Design the horizontal member at sill height in the side wall of a cloth-covered shelter. It ties the back corner to the front corner and backs up the wall in wind.

Take the middle of its length as datum. The hubs' end faces stand 712 mm either side. At the back is a socket 65 mm deep with a 19.6 mm square bore. Its inner wall has a 6.8 mm catch hole, 40.25 mm from the floor, for a bought 6 mm snap button. At the front is a channel 19.8 mm high, open toward the inside, with an upright M6 bolt 25 mm from the hub's face. Two upright window poles bear on the inner face at 600 mm either side of the datum. Each is held by a clamp on a bought M6 x 12 weld stud, which stands on that face at 624 mm. Cloth folds over the top.

Wind puts 320 N on it, spread along its length. It stays outdoors all season. Two per shelter, 3,000 a year.

Both ends already suit a 19 mm square pole, so the question is the wall. In S355 at 1.2 mm, 320 N spread over 1.42 m gives 57 N·m, and on 440 mm³ that is 129 MPa. The flat inner face seats the window poles, and the tube's rounded corners are kind to the cloth.

The length is 1,422 mm, which leaves 1 mm at each end so that the rail never holds the hubs apart.

The two ends differ. At the back, a 6.3 mm hole in the inner wall, 39 mm from the end, lets the snap button out into the socket's catch hole. At the front, a 6.6 mm hole runs upright through both walls, 24 mm from the end, for the M6 bolt. The two holes are therefore a quarter turn apart, and one jig drills both.

The tube is sawn and drilled, the two studs are welded to its bare inner face, and it is powder coated with their threads capped. The model shows the tube without its studs.

The model, in CadQuery:

```python
"""Middle side rail, without its weld studs.

x runs forward from the rail's back end, so the brief's datum is at x = RAIL / 2.
+z points into the shelter: the top wall here is the inner wall, and y is upright.
"""

import cadquery as cq

POLE = 19
HUB = 22
POLE_TUBE = (POLE, 1.2)
BOLT_HOLE = 6.6
BUTTON_HOLE = 6.3
HALF = 723
END_GAP = 1
BUTTON = 40  # from the floor of a socket to its snap button
BRACKET_BOLT = 25
FLOOR_X = HALF - HUB / 2
RAIL = 2 * (FLOOR_X - END_GAP)
RAIL_BUTTONS = (BUTTON - END_GAP, RAIL - BUTTON + END_GAP)

size, wall = POLE_TUBE

bore = (
    cq.Workplane("YZ")
    .rect(size - 2 * wall, size - 2 * wall)
    .extrude(RAIL)
    .edges("|X")
    .fillet(wall)
)
tube = (
    cq.Workplane("YZ")
    .rect(size, size)
    .extrude(RAIL)
    .edges("|X")
    .fillet(2 * wall)
    .cut(bore)
)

# In the top wall
button_hole = (
    cq.Workplane("XY")
    .center(RAIL_BUTTONS[0], 0)
    .circle(BUTTON_HOLE / 2)
    .extrude(size)
)

# Through both side walls
bolt_hole = (
    cq.Workplane("XZ")
    .center(RAIL + END_GAP - BRACKET_BOLT, 0)
    .circle(BOLT_HOLE / 2)
    .extrude(size, both=True)
)

result = tube.cut(button_hole).cut(bolt_hole)
```
